A cart's front bumper swings on two upright pivots, one each side. Your part holds one pivot out from the steering frame. Datum: kingpin axis and floor.

The frame's side is an upright 8 mm steel plate, its outer face 44 mm from centre. The part starts there, 190 mm ahead of the kingpin. From that point the pivot axis lies 273 mm out, along a line swept back 17 degrees from square. The pivot sits in a 30 mm square steel block, set square to that line, from 54 to 100 mm above the floor. A switch holder 25 mm wide stands on top of your part, 50 mm inboard of the pivot, with its foot at 94 mm.

Worst load: 350 N rearward at the pivot. The same part should serve left and right. 2,000 a year.

This is a short cantilever bent mostly in plan, so a box section suits it. I take 40 x 25 x 2 mm tube in S235, standing on edge. Its top is then at 94 mm for the switch holder, and its underside at 54 mm is level with the pivot block. The 25 mm width matches the holder and leaves 2.5 mm each side of the block for a weld.

At the frame the moment is at most 350 N x 273 mm = 96 N m. Bent across its narrow side the tube, with its rounded corners, has 1,870 mm3, so it sees about 51 MPa. A solid bar would add only weight.

The tube is 258 mm long on its centre line, which ends it at the block's near face. The outer end is cut square. The inner end is mitred at 17 degrees to lie flat on the frame. Because the section is the same either way up, turning the bar over makes the opposite hand. Two saw cuts finish it.

The model, in CadQuery:

```python
"""V bar, drawn for the left side. z runs out along the bar, y is up and x points rearward.

The origin is on the frame's outer face, 190 ahead of the kingpin and 74 above the floor.
"""

import math
import cadquery as cq

VBAR_W = 25
VBAR_H = 40
VBAR_WALL = 2
VBAR_SWEEP = 17
VBAR_L = 258


def tan(degrees):
    return math.tan(math.radians(degrees))


def rounded_bar(w, h, radius, start, end):
    """Solid bar along z, w along x, with its long edges rounded."""
    return (
        cq.Workplane("XY", origin=(0, 0, start))
        .rect(w, h)
        .extrude(end - start)
        .edges("|Z")
        .fillet(radius)
    )


# Box tube, overlong at the frame end
bar = rounded_bar(VBAR_W, VBAR_H, 1.5 * VBAR_WALL, -VBAR_W, VBAR_L).cut(
    rounded_bar(
        VBAR_W - 2 * VBAR_WALL, VBAR_H - 2 * VBAR_WALL, 0.5 * VBAR_WALL, -VBAR_W, VBAR_L
    )
)

# The mitre moves the frame end by x times the tangent of the sweep
mitre = (
    cq.Workplane("XZ")
    .polyline(
        [
            (-VBAR_W, -VBAR_W * tan(VBAR_SWEEP)),
            (VBAR_W, VBAR_W * tan(VBAR_SWEEP)),
            (VBAR_W, -2 * VBAR_W),
            (-VBAR_W, -2 * VBAR_W),
        ]
    )
    .close()
    .extrude(VBAR_H, both=True)
)

result = bar.cut(mitre)
```
